At each corner of a palletizer's lifting frame, an upright plate needs a flange at right angles to it to hold two guide rollers. Distances run out from the upright's face, heights from the floor with the frame at its reference position. The rollers' axes are 55 mm out, at 1,505 and 2,230 mm; their plates are 80 mm wide and take two M12 bolts 84 mm apart in height. Each roller needs ±3 mm of sideways setting. The top edge, at 2,290 mm, meets a buffer centred 93 mm out. A landing block is welded under the lower edge, at 1,435 mm. As the frame is lowered, the flange passes a 50 mm axle that stands square to it, centred 128 mm out. Rollers push with 2.2 kN square to the flange. Twenty-four a year.

One straight plate can serve rollers, buffer and landing block, so the shoe is a strip of 15 mm S235, 98 mm wide and 855 mm high, welded along one edge to the upright.

The width comes from the buffer: its centre is 93 mm out, and the strip reaches 5 mm past it. The 80 mm roller plates then lie between 15 and 95 mm, which leaves room for the weld. The strip can't be much wider: the axle's near side is at 128 - 25 = 103 mm, 5 mm from its edge.

A roller's 2.2 kN acts 55 mm from that weld. Over 120 mm of height, the roller plate's length, that is 2,200 x 55 / (120 x 15² / 6) = 27 MPa.

Each roller has two level slots, 13.5 mm wide with 6 mm between end centres, for the sideways setting. Laser cutting makes outline and slots in one step, and M12 clearance needs nothing finer. The part is painted with the frame.

CAD program (CadQuery, mm):

```python
"""Shoe."""

import cadquery as cq

CLEAR = {6: 7, 8: 9, 10: 11, 12: 13.5, 14: 15.5, 16: 17.5, 20: 22}  # clearance holes
BUFFER_H = 40
POST_X = 1180
POST_TOP = 2330
CAP_T = 20
BEAM_Z = POST_TOP + CAP_T
GUIDE_X = -73
LIFT_UP = 20
RAIL_X = 1040
UPRIGHT_T = 12
UPRIGHT_BOTTOM = 1435
UPRIGHT_TOP = BEAM_Z - BUFFER_H - LIFT_UP
SHOE_T, SHOE_W = 15, 98
ROLLER_PLATE_H = 120
ROLLER_BOLTS = 84
ROLLER_SLIDE = 6
ROLLER_Z = (UPRIGHT_BOTTOM + 10 + ROLLER_PLATE_H / 2, UPRIGHT_TOP - ROLLER_PLATE_H / 2)


def make_shoe():
    """The upright's flange, which carries two guide rollers and meets the upper buffer.

    The upright's face is at x = -128, and x runs outward; y is the height above the floor.
    """
    inner = RAIL_X + UPRIGHT_T - POST_X
    bolts = [(GUIDE_X, z + dz) for z in ROLLER_Z for dz in (-ROLLER_BOLTS / 2, ROLLER_BOLTS / 2)]
    return (
        cq.Workplane("XY", origin=(inner, UPRIGHT_BOTTOM, 0))
        .box(SHOE_W, UPRIGHT_TOP - UPRIGHT_BOTTOM, SHOE_T, centered=(False, False, True))
        .faces(">Z")
        .workplane(origin=(0, 0, 0))
        .pushPoints(bolts)
        .slot2D(ROLLER_SLIDE + CLEAR[12], CLEAR[12])
        .cutThruAll()
    )


result = make_shoe()
```
